A transformer coil needs a tube that carries its innermost winding and insulates it from the earthed core leg inside. The leg measures 44 × 70 mm, strips 1 mm thick and 30 mm wide are driven in between leg and tube at front and rear, and the end plates above and below leave 108 mm of height. Copper covers the middle 94 mm of the tube, windings and insulation build up 24.1 mm outside it, and the next coil's half of the space begins 28 mm from the leg's side. Expect 110 °C and 4 kV impulses, keep 6.3 mm of creepage from copper to leg, and plan for 2,400 a year.

Glass cloth and resin, wound on a mandrel, give a seamless insulating tube that bears 110 °C.

The bore is 46 × 72 mm, 1 mm larger than the leg all round, which is just what the wedging strips fill. The wall is 1.5 mm. Sideways there is little to give away: 28 − 24.1 − 1 − 1.5 leaves 1.4 mm to the middle, or 2.8 mm between the two coils.

The tube is 107 mm high, so 1 mm of play remains between the end plates when the core is closed. At each end it stands (107 − 94) / 2 = 6.5 mm beyond the copper. Creepage then runs along this margin and over the 1.5 mm end before it reaches the leg, more than the 6.3 mm asked for. The corners are rounded at 1 mm inside and 2.5 mm outside, which keeps the wall even.

The part in CadQuery (millimetres):

```python
"""Coil former."""

import cadquery as cq

YOKE_PITCH = 158
LIMB = 44
STACK = 70
CORE_WINDOW = YOKE_PITCH - LIMB
CHEEK_T = 3
COIL_PLAY = 1
COIL_H = CORE_WINDOW - 2 * CHEEK_T - COIL_PLAY
FORMER = (0, 1.5)  # builds, from the former's bore


def coil_outline(build):
    return (
        cq.Sketch()
        .rect(LIMB + 2 * (COIL_PLAY + build), STACK + 2 * (COIL_PLAY + build))
        .vertices()
        .fillet(1 + build)
        .reset()
    )


builds = FORMER
height = COIL_H

# The tube's wall: the outer outline less the bore
bore = cq.Workplane("XY").placeSketch(coil_outline(builds[0])).extrude(height / 2, both=True)
layer = (
    cq.Workplane("XY")
    .placeSketch(coil_outline(builds[1]))
    .extrude(height / 2, both=True)
    .cut(bore)
)

result = layer
```
